This link turns the throw of an eccentric into the up-and-down motion of a steam engine's valve rod.

- Lower end: runs on a brass sheave of 10.96 mm diameter, between two flanges 2.2 mm apart. The outer flange is a separate collar, slid on after the link.
- Upper end: turns on a 2.96 mm pin in a fork with a 2.2 mm slot. The slot's root is 3.4 mm above the pin's axis.
- Centre distance: 47 mm.
- Motion: the sheave's centre circles at 2 mm radius, up to 1,500 rpm, so the link leans about 2.4° each way.
- Load: about 5 N, push and pull.
- Oil is supplied at the sheave; condensate drips nearby.
- The link is in full view and should look light.
- Quantity: 50 a year.

Five newtons asks for very little metal, so the flat sheet sets the form. Stainless 304, 2 mm thick, leaves 0.2 mm of side play in both the 2.2 mm spaces and stands the drips.

The strap is a closed ring with an 11 mm bore and a 2 mm wall, giving 0.04 mm of running play. The eye is 6 mm across with a 3 mm hole, and clears the fork's root by 0.4 mm.

Between them a long window leaves two converging legs, each 2 mm wide. The least section is beside the eye's hole: 5 N / 6 mm² = 0.8 MPa. The window stops 2 mm short of the eye's hole.

The outline is laser-cut. A laser edge is no bearing surface, so both eyes are cut small and reamed in one jig, which also holds the 47 mm centres.

CAD program (FreeCAD, mm):

```python
"""Eccentric rod."""

from math import asin, cos, sin

import FreeCAD as App
import Part
from FreeCAD import Vector

EYE_R = 3
PIN_D = 3  # the eye's hole, reamed for the 2.96 mm pin
SHEAVE_D = 11
LINK_L, LINK_T, LEG_W, WINDOW_TOP = 47, 2, 2, 5


def belt(big, small, length):
    """The outline round two circles that stand one above the other."""
    lean = asin((big - small) / length)
    c, s = cos(lean), sin(lean)
    z = -LINK_T / 2
    big_right = Vector(big * c, big * s, z)
    small_right = Vector(small * c, length + small * s, z)
    small_left = Vector(-small * c, length + small * s, z)
    big_left = Vector(-big * c, big * s, z)
    edges = [
        Part.LineSegment(big_right, small_right).toShape(),
        Part.Arc(small_right, Vector(0, length + small, z), small_left).toShape(),
        Part.LineSegment(small_left, big_left).toShape(),
        Part.Arc(big_left, Vector(0, -big, z), big_right).toShape(),
    ]
    return Part.Face(Part.Wire(edges))


strap = SHEAVE_D / 2 + LEG_W
taper = (strap - EYE_R) / LINK_L

window = belt(
    strap - LEG_W, EYE_R - LEG_W + taper * WINDOW_TOP, LINK_L - WINDOW_TOP
).extrude(Vector(0, 0, LINK_T))
window = window.cut(Part.makeCylinder(strap, 2 * LINK_T, Vector(0, 0, -LINK_T)))
corners = [
    e
    for e in window.Edges
    if e.BoundBox.ZLength > LINK_T / 2 and e.BoundBox.YMax < strap
]
window = window.makeFillet(0.5, corners)

sheave_hole = Part.makeCylinder(SHEAVE_D / 2, 2 * LINK_T, Vector(0, 0, -LINK_T))
pin_hole = Part.makeCylinder(PIN_D / 2, 2 * LINK_T, Vector(0, LINK_L, -LINK_T))

result = (
    belt(strap, EYE_R, LINK_L)
    .extrude(Vector(0, 0, LINK_T))
    .cut(window)
    .cut(sheave_hole)
    .cut(pin_hole)
)
Part.show(result)
```
